We need the cover that closes the underside of a small camera drone and carries its 15 g camera unit. Axes: x from the centre plane, y aft, z up from the feet, in mm.

- Body: joint at z = 14 from y = -37.6 to 6.5, with a deck over it from y = -27 aft; at the front the joint rises to z = 25.8 at y = -41.5. The outside continues the body's skin down to z = 5.4. At the rear a wall of the body closes the cover's open end, from y = 6.5 at z = 14 to y = 7.1 at z = 5.4. The deck has 1.1 pilots at (±17.1, -23.5) and (±17.1, -9), and 2.0 locating holes at (±15.4, -13.6).
- Camera plate: 1 thick, top at z = 21.1, on rubber grommets (bore 3.1, length 4.3) at (±11.8, -36) and (±4.8, -30.9). Its forks, |x| = 12.5 to 17.1, reach down to z = 16.7 and pass the front wall.
- Video board, 1 W, on a 0.6 thick aluminium heat spreader, needs air: screws through both at (±7.5, -16), spreader's seat at z = 9.9.
- Downward sensor: 3.0 nose at (0, 0.5).

Dry outdoor use; 60,000 a year.

One piece has to be skin, camera mount and board tray, so I mould it in PC-ABS with 1.1 mm walls and let everything inside stand up from the floor.

The camera posts are 3.0 mm across at the top and pass the grommets' 3.1 bores. Crossed ribs form a shoulder 4.0 mm below each post's top, so a screw there squeezes the 4.3 mm grommet by 0.3 and no more. Two shorter posts carry the video board on its heat spreader, which sits at z = 9.9. Four slots of 25 x 1.7 mm in the floor beneath it let air in, and a 3.2 hole serves the sensor.

The fixing screws start in scoops along the lower edges, with their seats at z = 9.8, so the heads stay off the ground. Solid columns carry their clamping force to the deck. Two 1.8 mm dowels locate the cover first. Notches in the front wall leave 0.6 mm under the forks, so the camera can move on its rubber.

CAD program (build123d, mm):

```python
"""Belly cover."""

from functools import cache
from math import cos, radians, sin, tan
from build123d import *

WALL = 1.1
RIB = 1.0
DRAFT = 1.0
FINE_DRAFT = 0.6  # ribs, bosses and bores
PLAY = 0.1
LEAD_IN = 0.3
FAR = 200
LOW = (Align.CENTER, Align.CENTER, Align.MIN)
SIDES = (1, -1)
SMALL_PILOT = 1.1
SMALL_CLEAR = 1.6
SMALL_BOSS = 3.1
NOSE = (16.4, -75.4, 42.6)
CHEEK = (27.2, -61.4, 42.6)
SHOULDER = (30.5, -24, 42.6)
SHOULDER_END = (30.6, -20.6, 34.6)
WAIST = (21.2, -8.7, 28.6)
HIP_ROOT = (21.2, 13, 18)
HIP_FRONT = (30.2, 27, 18)
HIP_REAR = (30.2, 43, 18)
TAIL = (21, 50.5, 18)
FRONT_SEAM, REAR_SEAM, TAIL_Y = NOSE[2], TAIL[2], TAIL[1]
BELLY_Z = 5.4
CEILING_Z = 32.2
CHIN = (0, -42, BELLY_Z)
CHIN_LEAN = 13
EDGE_R = 1.0
SCOOP_R, SCOOP_WIDTH = 13.6, 28  # hollow over the camera
DECK_Z = 14
BELLY_EDGE = [(-60, 25.8), (-41.5, 25.8), (-37.6, DECK_Z), (6.5, DECK_Z), (7.5, 0), (-60, 0)]
SIDE_SCOOPS, SCOOP_X, SCOOP_TOP = [(-31, -19.5), (-16.8, -5.5)], 15.4, 9.8
CHIN_SCOOP, CHIN_VENT_Y, CHIN_VENT_D = (9, -36.5, 7), -39.5, 1.2
LOUVRES, LOUVRE_SIZE = (-21, -11.5), (25, 4.6)
FLOW_AT, FLOW_HOLE = (0, 0.5), 3.2
BELLY_SCREWS = [(17.1, -23.5), (17.1, -9)]  # in the roofs of the scoops
BELLY_DOWEL, DOWEL_D = (15.4, -13.6), 1.8
VIDEO_AT = (0, -16)
VIDEO_SCREW_X = 7.5
SPREADER_Z = 9.9
TILT_AT = (0, -61.3, 21.1)
FORK_X = (12.5, 17.1)
FORK_HALF = 4.4
DAMPERS = [(11.8, 25.3), (4.8, 30.4)]
DAMPER_LIP = 1.5
BRACKET_WALL = 1.0


def both(points):
    """Each place and its twin on the right side."""
    return [(side * p[0], *p[1:]) for p in points for side in SIDES]


def facet(a, b, lean):
    """The plane through the edge a-b (nose to tail, left side), leaning inward as it rises."""
    along = Vector(b) - Vector(a)
    outward = Vector(along.Y, -along.X, 0).normalized()
    return Plane(a, z_dir=along.cross(Vector(0, 0, 1) - outward * tan(radians(lean))))


def cross_facet(at, lean, end):
    """A plane across the body that looks forward (end = -1) or aft, leaning inward as it rises."""
    return Plane((0, *at[1:]), z_dir=(0, end * cos(radians(lean)), sin(radians(lean))))


def faceted(facets, inset, low, high):
    """The symmetric block that the facets bound, each moved in by inset."""
    with BuildPart() as block:
        with Locations((0, 0, low)):
            Box(FAR, FAR, high - low, align=LOW)
        for plane in facets:
            o, n = plane.origin, plane.z_dir
            for side in SIDES if abs(n.X) > 1e-6 else (1,):
                split(bisect_by=Plane((side * o.X, o.Y, o.Z), z_dir=(side * n.X, n.Y, n.Z)).offset(-inset), keep=Keep.BOTTOM)
    return block.part


def across(outline, half=FAR / 2):
    """A side view (y, z) drawn right across the body."""
    with BuildPart() as bar:
        with BuildSketch(Plane.YZ):
            Polygon(*outline, align=None)
        extrude(amount=half, both=True)
    return bar.part


def post(at, d, z0, z1, draft=FINE_DRAFT):
    """A boss or core pin: d across at z1, its free end, and thicker toward z0. A low one needs no draft."""
    height, foot = abs(z1 - z0), Plane((at[0], at[1], z0), z_dir=(0, 0, z1 - z0))
    if not draft or height < 3:
        return Solid.make_cylinder(d / 2, height, foot)
    return Solid.make_cone(d / 2 + height * tan(radians(draft)), d / 2, height, foot)


def pin(at, d, z0, z1):
    """A plain core pin without draft, for a short hole."""
    return post(at, d, z0, z1, 0)


def chamfered(at, d, z0, z1, lead_in=LEAD_IN):
    """A pivot, spigot or dowel with a lead-in at its free end z1."""
    way = 1 if z1 > z0 else -1
    shoulder = z1 - way * lead_in
    return post(at, d, z0, shoulder) + Solid.make_cone(d / 2, d / 2 - lead_in, lead_in, Plane((*at, shoulder), z_dir=(0, 0, way)))


def rib(x0, x1, y0, y1, z0, z1, draft=FINE_DRAFT):
    """A rib or pad with these sizes at z1, its free end, and thicker toward z0."""
    grow = abs(z1 - z0) * tan(radians(draft))
    (x0, x1), (y0, y1) = sorted((x0, x1)), sorted((y0, y1))
    rims = [Wire.make_polygon([(x0 - g, y0 - g, z), (x1 + g, y0 - g, z), (x1 + g, y1 + g, z), (x0 - g, y1 + g, z)]) for g, z in ((grow, z0), (0, z1))]
    with BuildPart() as pad:
        loft([Face(rim) for rim in rims], ruled=True)
    return pad.part


@cache
def lower_skin(inset=0.0):
    """Head, trunk and hips of the drone's lower body, from which the cover is cut; with inset, the room inside."""
    high, floor = FRONT_SEAM + 3 + inset, BELLY_Z + inset
    with BuildPart() as head:
        add(faceted([cross_facet(NOSE, -10, -1), facet(NOSE, CHEEK, -8), facet(CHEEK, SHOULDER, -DRAFT), facet(SHOULDER_END, WAIST, -DRAFT),
                     facet((27, -61, 38.2), (29.5, -20.4, 32.4), -63), cross_facet((0, -75, 40.7), -55, -1), cross_facet((0, -66, 34.2), -83, -1),
                     cross_facet((0, 2, 0), 0, 1)], inset, CEILING_Z - 9 + inset, high))
        fillet([e for e in head.edges() if e.center().Z < high - 0.1 and min((e @ 0).Y, (e @ 1).Y) < -15 and e.center().Z > 25], 1.9 - inset)
        with Locations(TILT_AT):
            Cylinder(SCOOP_R + inset, SCOOP_WIDTH + 2 * inset, rotation=(0, 90, 0), mode=Mode.SUBTRACT)
    with BuildPart() as trunk:
        add(faceted([facet(WAIST, HIP_ROOT, -5), cross_facet(CHIN, -CHIN_LEAN, -1), cross_facet((0, 26, 0), 0, 1)], inset, floor, 36))
        fillet([e for e in trunk.edges() if e.center().Z < 35 and e.center().Y < 20], 1.6 - inset)
    with BuildPart() as hips:
        add(faceted([facet(HIP_ROOT, HIP_FRONT, -DRAFT), facet(HIP_FRONT, HIP_REAR, -DRAFT), facet(HIP_REAR, TAIL, -3), cross_facet(TAIL, -DRAFT, 1),
                     cross_facet((0, TAIL_Y, REAR_SEAM - 1.4), -13, 1), cross_facet((0, 44, BELLY_Z), -62, 1), facet((*HIP_FRONT[:2], 7.6), (*HIP_REAR[:2], 7.6), -78), cross_facet((0, 4, 0), 0, -1)], inset, floor, REAR_SEAM + 6))
        if not inset:
            fillet([e for e in hips.edges() if floor + 0.1 < e.center().Z < REAR_SEAM + 5 and e.center().Y > 12], EDGE_R)
    with BuildPart() as skin:
        add([head.part, trunk.part, hips.part])
    return skin.part


def scoops(wall=0.0):
    """The recesses in the belly's lower edges."""
    sides = [rib(side * (SCOOP_X - wall), side * 25, y0 - wall, y1 + wall, 3, SCOOP_TOP + wall, 6) for y0, y1 in SIDE_SCOOPS for side in SIDES]
    half, back, top = CHIN_SCOOP
    return [*sides, rib(-half - wall, half + wall, -50, back + wall, 3, top + wall, 6)]


def damper_places():
    return both([(x, y + TILT_AT[1]) for x, y in DAMPERS])


DAMPER_LOW, DAMPER_TOP = TILT_AT[2] - BRACKET_WALL - DAMPER_LIP, TILT_AT[2] + DAMPER_LIP


@cache
def make_belly_cover():
    floor = BELLY_Z + 0.5
    with BuildPart() as inside:
        add(lower_skin(WALL))
        add(scoops(WALL), mode=Mode.SUBTRACT)
        for x, y in both(BELLY_SCREWS):
            add(rib(x * 0.9, x * 1.3, y - 1.75, y + 1.75, SCOOP_TOP + 0.5, DECK_Z + 1), mode=Mode.SUBTRACT)
    with BuildPart() as cover:
        add(lower_skin())
        add([inside.part, *scoops()], mode=Mode.SUBTRACT)
        add(across([(y - PLAY, z if z <= DECK_Z else z - PLAY) for y, z in BELLY_EDGE], 40), mode=Mode.INTERSECT)
        for side in SIDES:  # the camera's fork passes here
            add(rib(side * (FORK_X[0] - 0.5), side * (FORK_X[1] + 0.35), -60, -42.4, 30, TILT_AT[2] - FORK_HALF - 0.6), mode=Mode.SUBTRACT)
        with BuildSketch(Plane.XY.offset(BELLY_Z - 1)):
            with Locations(*[(0, y) for y in LOUVRES]):
                with GridLocations(0, LOUVRE_SIZE[1] - 1.7, 1, 2):
                    RectangleRounded(LOUVRE_SIZE[0], 1.7, 0.5)
            with Locations(FLOW_AT):
                Circle(FLOW_HOLE / 2)
        extrude(amount=WALL + 1.2, mode=Mode.SUBTRACT)
        add([post(at, SMALL_CLEAR, DECK_Z + 0.5, SCOOP_TOP - 0.5) for at in both(BELLY_SCREWS)], mode=Mode.SUBTRACT)
        add(pin((0, CHIN_VENT_Y), CHIN_VENT_D, CHIN_SCOOP[2] - 0.5, CHIN_SCOOP[2] + WALL + 0.5), mode=Mode.SUBTRACT)
        add([chamfered(at, DOWEL_D, SCOOP_TOP + 0.5, DECK_Z + WALL + 0.6, 0.5) for at in both([BELLY_DOWEL])])
        bosses = [(*at, DAMPER_TOP) for at in damper_places()] + both([(VIDEO_SCREW_X, VIDEO_AT[1], SPREADER_Z)])
        for x, y in damper_places():
            add([rib(x - dx, x + dx, y - dy, y + dy, floor, DAMPER_LOW) for dx, dy in ((2.6, RIB / 2), (RIB / 2, 2.6))])
        for x, y, top in bosses:
            add(post((x, y), SMALL_BOSS - 0.1, floor, top))
            add(post((x, y), SMALL_PILOT, top + 0.5, max(top - 4.6, BELLY_Z + WALL)), mode=Mode.SUBTRACT)
    return cover.part


result = make_belly_cover()
```
